- Ballast beside the drive of a counterbalanced truck, eight per truck: four stacked on each side. Together they should weigh about 300 kg, as far back as possible.
- Datum: middle of the truck's rear face; x to the side, y forward. The left side mirrors the right.
- They stand on the floor plate and are held by two M16 rods per side, at (260, 125) and (340, 180). Four smaller slabs per side stand on top of them, on the same rods.
- Inner neighbour: the drive bay's cheek at x 221, with a deck edge and weld out to x 227.
- Outer neighbour: the side wall at x 420. Bulkhead at y 480.
- Rear skirt, inside: a slope from (218, 12) to (435, 100).
- Sensor leads rise through the floor at (385, 118) and lean forward to (388, 135).
- A hydraulic tank hangs 311 above the floor plate, in front of the smaller slabs.
- 2,400 a year.

Three hundred kilograms in eight pieces makes 37 kg each, which a small hoist with a lifting magnet can place. They are not let down by hand: gaps of 5 to 20 mm round most of the slab leave no room for fingers. Mild steel plate 76.2 mm thick, flame cut, drilled and painted, is enough, since the slab carries only itself and those above it. Four layers make 305 mm and stay 6 mm below the hydraulic tank.

The outline fills its pocket from x 232 to 404 and y 40 to 465. The inner edge keeps 5 mm from the deck's edge. At the rear the outline follows the sloping skirt, then steps forward from (300, 66) through (345, 140) to (404, 170) so that the sensor leads can rise beside it with about 20 mm to spare.

No feature belongs to one face only, so a slab turned over serves the other side, and one cutting file covers all eight. The two 19 mm holes are drilled, since a flame cannot cut so narrow a hole cleanly through 76 mm of plate. They leave 3 mm of play on the M16 rods, enough for holes set out from flame-cut edges and for the eight slabs on each rod. The corners are rounded to 8 mm.

The part in FreeCAD (millimetres):

```python
"""Rear counterweight."""

import FreeCAD as App
import Part
from FreeCAD import Vector

T76 = 76.2

REAR_SLAB = [(232, 40), (300, 66), (345, 140), (404, 170), (404, 465), (232, 465)]
REAR_RODS = [(260, 125), (340, 180)]

corners = [Vector(x, y, 0) for x, y in REAR_SLAB]
outline = Part.makePolygon(corners + corners[:1])
slab = Part.Face(outline).extrude(Vector(0, 0, T76))

upright = [e for e in slab.Edges if e.BoundBox.ZLength > T76 / 2]
slab = slab.makeFillet(8, upright)

holes = [Part.makeCylinder(19 / 2, T76, Vector(x, y, 0)) for x, y in REAR_RODS]
slab = slab.cut(holes)

result = slab
Part.show(result)
```
